- Holds and seals an idle solvent dispense head while its drum is changed. Nitrogen and drips must stay in.
- It stands on a 5 mm steel shelf with a 30.5 mm hole. Heights are from the shelf's top; a drum's rim passes at -25.
- The head's shoulder rests at 45. Below it the nose is 54.8 in diameter down to 30, then 45.8 down to its open foot at 14.
- O-rings on the nose, at 36 and 20, measure 56 and 47 outside in their grooves and suit bores of 55 and 46. Nitrogen leaves between them.
- Two opposite keys, 10 wide, reach from 45 down to 31, between diameters 60.4 and 64.
- A hand-tightened M68 × 3 nut comes down to 33.
- A poppet inside the nose opens if pushed up; it must stay shut.
- Isopropyl alcohol, no corrosion or particles. 120 a year.

The cup must receive the head as a drum would, but lead nowhere and leave the poppet alone.

It is turned from 316L bar, since solvent drips into it. The bore steps from 55 to 46 mm to suit the two O-rings. Each step opens with a lead-in, 56.6 and 47.4 wide, so the rings enter without being cut. The floor is flat and blind at 8 mm, 6 below the nose. Nothing touches the poppet, and the space holds about 10 mL of drips.

Outside is an M68 × 3 thread from 30 to 45, which gives the nut 12 mm of overlap. Below it the neck drops to 58 so that the threading tool can run out.

Two keyways, 10.2 wide, are milled through the thread. They leave 2 mm of wall at the upper O-ring, so the sealing bore stays whole.

A 70 mm flange sits on the shelf. The 30 mm spigot under it locates the cup and takes the weld from below; at 15 long it stays 10 mm above a passing drum.

The model, in build123d:

```python
"""Parking cup. It is blind, so that the nose's seals shut in the nitrogen and the drips of a parked head."""

from build123d import *

SIDES = (-1, 1)
NIPPLE_TOP = 30
INSERT_TOP = 45
COUPLING_BORE = 46
COUPLING_THREAD = 68
INSERT_FOOT = 15
INSERT_FLANGE = 70
INSERT_FLOOR = 8
NECK_D = 58
CUP_SPIGOT = 30
KEY_W = 10
COUPLING_MOUTH = 55
BORE_STEP = 26
KEY_FLOOR = 29.5
CUT = Mode.SUBTRACT


def block(xs, ys, zs, mode=Mode.ADD):
    with Locations((min(xs), min(ys), min(zs))):
        Box(*(abs(b - a) for a, b in (xs, ys, zs)), align=Align.MIN, mode=mode)


def turned(*profile, axis=Axis.Z, mode=Mode.ADD):
    """A closed (x, z) profile revolved about the axis."""
    with BuildSketch(Plane.XZ) as section:
        Polygon(*profile, align=None)
    revolve(section.sketch, axis, mode=mode)


def radii(*profile):
    return [(d / 2, z) for d, z in profile]


NECK_START = COUPLING_THREAD - 4
KEYWAY = KEY_W + 0.2
COUPLING_INSIDE = [(COUPLING_MOUTH + 1.6, INSERT_TOP), (COUPLING_MOUTH, INSERT_TOP - 2), (COUPLING_MOUTH, BORE_STEP),
                   (COUPLING_BORE + 1.4, BORE_STEP), (COUPLING_BORE, BORE_STEP - 2), (COUPLING_BORE, INSERT_FLOOR)]


def coupling_socket(*foot):
    """What a dispense head screws onto: a stepped bore, and an M68 x 3 neck with two keyways through its thread."""
    turned((0, -INSERT_FOOT), *foot, (INSERT_FLANGE / 2, 0), (INSERT_FLANGE / 2, INSERT_FLOOR), (NECK_D / 2, INSERT_FLOOR), (NECK_D / 2, NIPPLE_TOP),
           (COUPLING_THREAD / 2, NIPPLE_TOP), (COUPLING_THREAD / 2, INSERT_TOP - 2), (NECK_START / 2, INSERT_TOP), *radii(*COUPLING_INSIDE), (0, INSERT_FLOOR))
    for side in SIDES:
        block((-KEYWAY / 2, KEYWAY / 2), (side * KEY_FLOOR, side * INSERT_FLANGE), (NIPPLE_TOP, INSERT_TOP), CUT)


with BuildPart() as piece:
    coupling_socket((CUP_SPIGOT / 2, -INSERT_FOOT), (CUP_SPIGOT / 2, 0))

result = piece.part
```
